A lamp's head tilts between the legs of a fork. Each side of the head needs a threaded pivot seat, the same part left and right: 6,000 a year. Distances are from the head's vertical axis, along the tilt axis.

- The head's wall is 0.8 mm steel with a 10 mm hole. Outside it is a cone of 24.5 mm radius at the tilt axis, widening downward at 13.5 degrees to the axis.
- A friction washer, 14 mm outside, 8.2 mm bore and 1 mm thick, lies from 28.8 to 29.8 mm. It must hang in place by itself during assembly.
- The fork leg, 3 mm thick, comes next. Its end is a half round of 8.5 mm radius with a tab 4 mm wide, reaching 13 mm from the tilt axis.
- The head must stop 30 degrees either side of the fork's line, with 0.3 N m.
- An M6 screw enters from outside. On one side its tip reaches 23.8 mm and it clamps with 500 N. On the other it is a shoulder screw: its 8 mm shoulder seats on the part at 29.7 mm and its tip reaches 20.7 mm.
- Inside the head, keep outside 16 mm.

The wall is far too thin for an M6 thread, and a curved saddle, a flat face and two stops have to be in line with each other. One investment casting in steel gives all of them; only the M6 hole is drilled and tapped.

- **Saddle:** it fits the cone with a small braze gap, so the whole back carries the load. A 9.7 mm shank goes through the wall's 10 mm hole and centres the part.
- **Face:** 14 mm across, at 28.8 mm, under the whole washer. A pilot 8 mm across and 0.9 mm high holds the washer up. It is lower than the washer is thick, so the clamp squeezes the washer and not the pilot. On the other side the shoulder screw seats on the pilot.
- **Stops:** two ears carry pips 3.5 mm across and 3.5 mm high, 11 mm from the tilt axis. They stand 49.9 degrees either side of straight down, so the 4 mm tab meets one after 30 degrees with 29 N.

The thread runs the full length, and the screw that reaches in less still engages about 6 mm.

CAD program (CadQuery, mm):

```python
"""Pivot nut."""

from math import asin, cos, degrees, hypot, radians, tan
import cadquery as cq

SHEET = 0.8
BRAZE_GAP = 0.1
SCREW_D = 6
YOKE_GAP = 60
YOKE_PLAY = 0.4
TAB_W = 4
TILT = 30  # to each side of the fork's line
WAIST_R = 21.3
WAIST_Z = 10
CONE_ANGLE = 13.5
PIVOT_D = 14
PIVOT_SHANK_D = 9.7
PIVOT_L = 8
PIVOT_PILOT = 0.9
PIP_D, PIP_H, PIP_R, EAR_W = 3.5, 3.5, 11, 6
JOURNAL_D = 8
FIBRE_T = 1
PIP_ANGLE = TILT + degrees(asin((TAB_W + PIP_D) / 2 / PIP_R))
PIVOT_Y = (YOKE_GAP - YOKE_PLAY) / 2 - FIBRE_T


def cone_r(z):
    """The inside radius of the neck's cone."""
    return WAIST_R + (WAIST_Z - z) * tan(radians(CONE_ANGLE))


def pivot_nut_casting():
    """The origin is in its friction face, with y up. Its saddle fits the neck's cone, and a pilot carries the friction washer."""
    skin = (SHEET + BRAZE_GAP / 2) / cos(radians(CONE_ANGLE))
    ears = (-90 - PIP_ANGLE, -90 + PIP_ANGLE)

    casting = cq.Workplane("XY").circle(PIVOT_D / 2).extrude(-PIVOT_L)
    for ear in ears:
        casting = casting.union(
            cq.Workplane("XY")
            .transformed(rotate=(0, 0, ear))
            .center(PIP_R / 2, 0)
            .slot2D(PIP_R + EAR_W, EAR_W)
            .extrude(-PIVOT_L)
        )
    casting = (
        casting.edges("|Z")
        .filter(lambda e: abs(hypot(e.Center().x, e.Center().y) - PIVOT_D / 2) < 0.01 and e.Center().y < -1)
        .fillet(1.5)
    )

    neck = (
        cq.Workplane("XY", origin=(0, 0, -PIVOT_Y))
        .polyline([
            (0, -PIVOT_D),
            (cone_r(-PIVOT_D) + skin, -PIVOT_D),
            (cone_r(PIVOT_D) + skin, PIVOT_D),
            (0, PIVOT_D),
        ])
        .close()
        .revolve(360, (0, 0, 0), (0, 1, 0))
    )
    shank = cq.Workplane("XY").circle(PIVOT_SHANK_D / 2).extrude(-PIVOT_L)
    pilot = cq.Workplane("XY").circle(JOURNAL_D / 2).extrude(PIVOT_PILOT)
    pips = (
        cq.Workplane("XY")
        .polarArray(PIP_R, ears[0], 2 * PIP_ANGLE, 2)
        .circle(PIP_D / 2)
        .extrude(PIP_H)
    )
    return casting.cut(neck).union(shank).union(pilot).union(pips)


result = pivot_nut_casting().faces("<Z").workplane(origin=(0, 0, 0)).hole(SCREW_D)
```
